- Encloses a servo that lies on its side on a forearm saddle, part of a wrist trainer worn by patients. It must let heat out and come off for service.
- Datum: saddle's flat top z = 0; servo shaft at x = 0, z = 23.6; x toward the hand, y toward the little finger.
- Servo case: x −51.1 to 14, y −25 to 21, z 3.5 to 43.7. A boss on the shaft's line reaches y = −25.8 and has an M3 thread.
- The servo's output, a 27 mm spacer with a crank on it, leaves on the +y side; both are already fitted when the cover goes on from above.
- Bracket: a wall with its outer face at y = 24 and an M3 thread at x = −33, z = 23.6. Its 3 mm foot runs out under the +y side from x = −50 to 0.
- Saddle slot at (15.9, 19.5), 1.8 × 9.6 mm and 3.6 mm deep.
- Three 1.6 mm wires leave at the −x end through a rubber grip, 20 × 11 × 1.5 mm.
- Knocks and wiping only. 30 a year.

Nothing loads this part but knocks, so it is a thin box: 73.5 × 54 × 45.5 mm with 1.2 mm walls, printed in PA12 and painted. Printing gives the wire pocket and the inner boss without tooling.

Because the crank is already on, the +y wall has a slot 29.6 mm wide, open at the bottom, that drops over the 27 mm spacer. The same wall is cut 3.3 mm high to step over the bracket's foot.

Two M3 screws hold it. One enters the servo's boss, which touches the inside of the −y wall. The other passes a boss that bears on the bracket, so tightening it doesn't bend the wall. Both holes are 3.8 mm, which lets the cover settle on the saddle. A small tab in the saddle's slot steadies the corner beyond the horn.

At the −x end a pocket slides down over the rubber grip, and the opening is narrower than the grip, so a pull on the wires stops there. Two 1 mm grooves on the −y side are cut through for 40 mm as vents.

CAD program (CadQuery, mm):

```python
"""Wrist cover."""

import cadquery as cq

HORN_D = 28
HORN_CLEAR = HORN_D + 1
PLUG_PITCH = 2.5
WIRE_D = 1.6
BUTTON = {2.5: (4.7, 1.4), 3: (5.7, 1.65), 4: (7.6, 2.2)}
WALL = 1.2
COVER_R = 2.5
COVER_X = (-16.5, 57)
WRIST_COVER_W, WRIST_COVER_H, SIDE_SCREW_X, SIDE_SCREW_SEAT, COVER_PLAY = 54, 45.5, -33, 0.5, 0.3
COVER_SEAMS, COVER_SEAM, COVER_VENT_X = (11, 17), (1, 0.4), (-46, -6)  # the wrist cover's grooves: heights, section, and where they are open as vents
COVER_HOLE = 3.8  # for M3, so that the wrist cover settles on the saddle
COVER_TAB, COVER_TAB_AT = (WALL, 9, 3), (-COVER_X[0] - WALL / 2, 19.5)  # a tab that steadies the corner beyond the horn
GRIP = (20, 11, 1.5)
GRIP_LIP = (2, 1)
WRIST_EXIT = (2, GRIP[1] / 2)
GUIDE_PLAY = 0.4
SHAFT_Z, SERVO_FACE = 23.6, 21
BRACKET_T = 3
BRACKET_L = 50
BRACKET_FOOT_T = 3
UP = (True, True, False)


def cover(span, width, height):
    middle, length = (sum(span) / 2, 0, 0), span[1] - span[0]
    room = (
        cq.Workplane(origin=middle)
        .box(length - 2 * WALL, width - 2 * WALL, height - WALL, centered=UP)
        .edges("|Z or >Z")
        .fillet(COVER_R - WALL)
    )
    return (
        cq.Workplane(origin=middle)
        .box(length, width, height, centered=UP)
        .edges("|Z or >Z")
        .fillet(COVER_R)
        .cut(room)
    )


def grip_frame(width, height):
    """A pocket on a cover's end wall, x = 0, that slides down over a cable grip"""
    room, inward = GRIP[2] + COVER_PLAY, (False, True, False)
    return (
        cq.Workplane(origin=(-WALL / 2, 0, 0))
        .box(WALL / 2 + room + GRIP_LIP[1], width + GUIDE_PLAY + 2 * WALL, height + GUIDE_PLAY + WALL, centered=inward)
        .cut(cq.Workplane().box(room, width + GUIDE_PLAY, height + GUIDE_PLAY, centered=inward))
        .cut(cq.Workplane().box(2 * room, width - 2 * GRIP_LIP[0], height - GRIP_LIP[0], centered=inward))
    )


def across(y, x=0, z=0):
    """A plane across the wrist: its x along the forearm, its y outward, its z toward the thumb."""
    return cq.Workplane("XZ", origin=(x, y, z))


inside = WRIST_COVER_W / 2 - WALL
part = cover((-COVER_X[1], -COVER_X[0]), WRIST_COVER_W, WRIST_COVER_H)

# the lead's way out, narrower than its grip
lead_at = (WALL - COVER_X[1], WRIST_EXIT[0], 0)
part = part.union(grip_frame(*GRIP[:2]).translate(lead_at)).cut(
    cq.Workplane(origin=lead_at).box(3 * WALL, 2 * PLUG_PITCH + WIRE_D + 1, WRIST_EXIT[1] + WIRE_D, centered=UP)
)

# grooves along the thumb side, open in the middle
for z in COVER_SEAMS:
    part = part.cut(
        cq.Workplane(origin=(0, -inside - WALL, z)).box(2 * COVER_X[1], 2 * COVER_SEAM[1], COVER_SEAM[0])
    ).cut(
        cq.Workplane(origin=(sum(COVER_VENT_X) / 2, -inside - WALL, z))
        .box(COVER_VENT_X[1] - COVER_VENT_X[0], 3 * WALL, COVER_SEAM[0])
    )

# the lower one runs on across the end
part = part.cut(
    cq.Workplane(origin=(-COVER_X[1], 0, COVER_SEAMS[0])).box(2 * COVER_SEAM[1], WRIST_COVER_W, COVER_SEAM[0])
)

part = part.union(cq.Workplane(origin=(*COVER_TAB_AT, -COVER_TAB[2])).box(*COVER_TAB, centered=UP))

# it steps over the bracket's foot
foot_l = BRACKET_L + 1 + COVER_PLAY
part = part.cut(
    cq.Workplane(origin=(1 - foot_l / 2, inside, 0)).box(foot_l, 3 * WALL, BRACKET_FOOT_T + COVER_PLAY, centered=UP)
)

# bears on the bracket
part = part.union(
    cq.Workplane(origin=(SIDE_SCREW_X, SERVO_FACE + BRACKET_T, SHAFT_Z - 4))
    .box(8, inside - SERVO_FACE - BRACKET_T + WALL / 2, WRIST_COVER_H - SHAFT_Z + 3, centered=(True, False, False))
)
part = part.union(
    across(inside + WALL + SIDE_SCREW_SEAT, SIDE_SCREW_X, SHAFT_Z).circle(BUTTON[3][0] / 2 + 1).extrude(WALL)
)

horn_w = HORN_CLEAR + 2 * COVER_PLAY
part = part.cut(across(inside + WALL).slot2D(2 * SHAFT_Z + horn_w, horn_w, 90).extrude(WALL + 1))

for plane in (across(inside, SIDE_SCREW_X, SHAFT_Z), across(-inside, 0, SHAFT_Z)):
    part = part.cut(plane.circle(COVER_HOLE / 2).extrude(10, both=True))

result = part
```
